A vertical tool shaft turns 150° each way from its zero position. One small piece on it must trip the home switch and also stop the shaft if control is lost. Angles run anticlockwise from above, with the shaft at zero.

- Shaft: 12 mm diameter, with a flat 5 mm from the axis facing 90°. The piece is clamped between a 15.5 mm spacer below and a 24 mm pulley hub above.
- Slotted photo switch at 270°: slot 5 mm high, open at radius 14, closed at radius 22. Its middle is 1.25 mm above the spacer.
- Stop pin at 305°: 4 mm diameter, radius 18, ending 2.5 mm above the spacer.
- The shaft's motor at 90°: its near side is flat, 21.7 mm from the axis, and level with the piece.

The switch must trip near +130° and stay tripped up to the stop, so the controller knows which way to turn. The drive can push with 1.7 N m. Quantity: 300 a year.

One flat piece does both jobs: a 20 mm disc with a blade reaching to radius 20, laser-cut from 2.5 mm stainless 304. That thickness uses the pin's full height and leaves 1.25 mm above and below in the switch slot. The blade's corners swing at radius 20.4 and pass the motor by 1.3 mm.

The blade points to 125°, so it is centred in the switch at +145°. It is 10 mm wide, and that width settles the rest. It meets the pin at 180° − asin(7/18) = 157° each way, 7° beyond normal travel. It enters the light beam near +128° and still covers it at the stop. A much narrower blade would leave the beam before it reached the pin.

A flat in the 12.3 mm bore sets the angle roughly, and the clamped stack holds the piece. With 0.2 mm of clearance at the flat and 0.15 mm round the shaft, the piece can sit up to 6.6° off either way, which would bring one stop down to about 150°. Hold it in the middle of its play while tightening the stack, which can otherwise drag it round. The pin touches the blade 16.6 mm out, where 1.7 N m is 103 N, which bends the blade at the disc's edge with about 16 MPa. A fast run into the pin is harsher and needs a test.

CAD program (CadQuery, mm):

```python
"""R vane. Home flag, which also meets the stop pin"""

import cadquery as cq

VANE_T = 2.5
VANE_FLAT = 5
VANE_ANGLE = 125
VANE_W = 10  # the blade stays in the switch right up to the stop pin

blade = (
    cq.Workplane("XY")
    .box(20, VANE_W, VANE_T, centered=(False, True, False))
    .edges("|Z")
    .fillet(1)
    .rotate((0, 0, 0), (0, 0, 1), VANE_ANGLE)
)

flat = (
    cq.Workplane("XY", origin=(0, VANE_FLAT + 0.2, 0))
    .box(8, 7 - (VANE_FLAT + 0.2), VANE_T, centered=(True, False, False))
)

vane = (
    cq.Workplane("XY")
    .circle(20 / 2)
    .extrude(VANE_T)
    .union(blade)
    .faces(">Z")
    .workplane(origin=(0, 0, 0))
    .hole(12.3)
    .union(flat)
)

result = vane
```
